When a user slackens a laboratory clamp, its two jaws must open by themselves. This spring drives them apart.

- It sits round a 4 mm pivot pin, in a space 4.9 mm long and 10 mm across.
- Each jaw has a channel 4.9 mm wide and 39 mm long from the pivot. Its floor lies 5 mm from the jaws' middle plane at the pivot and slopes 3° toward that plane. The spring pushes on both floors.
- From shut to fully open, each jaw turns 25.5°.
- Torque: at least 15 N mm with both jaws fully open.
- It cannot be reached once fitted, and meets water and ethanol.
- 20,000 a year.

The jaws move 51° between them, so the spring must be soft enough to keep its torque to the end. I take 0.8 mm wire, a 7 mm mean coil and about 4.4 turns. The rate is 185,000 × 0.8⁴ / (10.8 × 7 × 4.4 × 360) = 0.63 N mm per degree. With 34° of wind-up left when fully open it gives 21 N mm, and shut about 53 N mm.

At 53 N mm the wire sees some 1,150 MPa, including the coil's curvature, which calls for spring-hard wire. Stainless 301 also stands the wet, since nobody can oil or replace it.

The coil is 7.8 mm outside and about 4.6 mm long, so it fits between the lugs with 0.3 mm to spare. Its 6.2 mm bore leaves room round the pin as it winds tighter. The straight legs are 15 mm long and leave on tangents, with their tips on the channels' floors.

The program draws the spring as fitted, with the jaws 11.5° and 6.3° open and 20° between the legs. Fully open is another 51 − 17.8 = 33° on, and 34° of wind-up must be left there, so the spring is to be made with its legs 20 + 33 + 34 = 87° apart when free. Made to the drawn shape, it would go slack with the jaws only a third of the way open.

CAD program (CadQuery, mm):

```python
"""Torsion spring, wound up as fitted with the jaws 11.5° and 6.3° open. Free, its legs stand 87° apart."""

from math import asin, atan2, cos, degrees, hypot, radians, sin
import cadquery as cq

ARM_BACK = 9
ARM_TAPER = 3
CHANNEL_FLOOR = 4
WIRE, COIL_D, COIL_PITCH, COILS = 0.8, 7, 0.85, 4
SPRING_LEG = 15
UPPER_OPEN, LOWER_OPEN = 11.5, 6.3


def polar(length, angle, origin=(0, 0)):
    return origin[0] + length * cos(radians(angle)), origin[1] + length * sin(radians(angle))


LEG_REACH = (COIL_D + WIRE) / 2
LEG_ANGLE = degrees(asin((ARM_BACK - CHANNEL_FLOOR) * cos(radians(ARM_TAPER)) / hypot(SPRING_LEG, LEG_REACH)) - atan2(LEG_REACH, SPRING_LEG)) - ARM_TAPER
SPRING_WRAP = COILS * 360 + 180 - 2 * LEG_ANGLE - UPPER_OPEN - LOWER_OPEN
SPRING_HEIGHT = COIL_PITCH * SPRING_WRAP / 360
SPRING_TIPS = (COIL_D / 2, -SPRING_LEG, 0), (*polar(SPRING_LEG, SPRING_WRAP + 90, polar(COIL_D / 2, SPRING_WRAP)), SPRING_HEIGHT)

coil = cq.Wire.makeHelix(COIL_PITCH, SPRING_HEIGHT, COIL_D / 2).Edges()[0]
path = cq.Wire.assembleEdges([
    cq.Edge.makeLine(cq.Vector(*SPRING_TIPS[0]), coil.startPoint()),
    coil,
    cq.Edge.makeLine(coil.endPoint(), cq.Vector(*SPRING_TIPS[1])),
])

spring = (
    cq.Workplane("ZX", origin=SPRING_TIPS[0])
    .circle(WIRE / 2)
    .sweep(path, isFrenet=True, transition="transformed")
)

result = spring
```
